- Seals the plug opening in the lid of a vehicle's controller box.
- The plug's shroud, 64 x 28 mm with 4 mm corner radii, stands up through the lid. Its centre is the datum.
- Below: a flat flange round the shroud, 74 x 38 mm with 9 mm corners.
- Above: the flat lid, 2 mm aluminium, 152 x 116 mm, with an opening of 65 x 29 mm. Six screws hold it, in two rows 106 mm apart; the opening's middle is 31 mm from one row.
- With the lid screwed down hard, flange and lid are 1.5 mm apart.
- The box sits under a hatch and must keep out splashes and damp from -10 to 40 °C. It is opened now and then for repair.
- 100 a year.

The lid comes down on hard stops, so the gap is fixed at 1.5 mm and the gasket's thickness sets the squeeze. A 2 mm sheet is pressed by a quarter, enough to seal. It must be soft closed-cell EPDM sponge, which takes about 0.05 MPa at that squeeze: over the 710 mm² under the lid that is 36 N, and bows the lid by about 0.1 mm. Solid EPDM of 60 Shore A takes about 1.5 MPa, or 1.1 kN. The lid would give way first: its bow would take up about 0.4 mm of the 0.5 mm squeeze, so the gasket would hardly be pressed on the side away from the nearer screws.

Sponge sheet can be 0.4 mm thinner or thicker than ordered, and at 1.6 mm it would hardly touch the lid. Measure the sheet before it is cut, and use only one of 1.9 to 2.3 mm.

EPDM suits damp and cold. The sponge doesn't recover fully after months of squeeze, so fit a new ring when the lid is opened for repair.

The ring is 4 mm broad. Its opening is 64.4 x 28.4 mm, which leaves 0.2 mm round the shroud, so the shroud centres it during assembly. Outside it measures 72.4 x 36.4 mm and stays 0.8 mm inside the flange's edge. The lid covers 3.7 mm of its breadth on every side.

It is flat with a constant section, so it is laser cut from sheet. At 100 a year a mould or a cutting die isn't needed.

The part in build123d (millimetres):

```python
"""Header gasket."""

from build123d import *

CASE_SEAL = (126, 90, 3, 2, 1.5)     # the separate seal round the lid's rim: inside length and width, breadth, thickness, depth of its groove; only the thickness is used here
HEADER = (64, 28, 32)


def frame(length, width, breadth, radius):
    """A face round an opening with round corners."""
    with BuildSketch(mode=Mode.PRIVATE) as sketch:
        RectangleRounded(length + 2 * breadth, width + 2 * breadth, radius + breadth)
        RectangleRounded(length, width, radius, mode=Mode.SUBTRACT)
    return sketch.sketch


with BuildPart() as gasket:
    extrude(frame(HEADER[0] + 0.4, HEADER[1] + 0.4, 4, 4.2), CASE_SEAL[3] / 2, both=True)

result = gasket.part
```
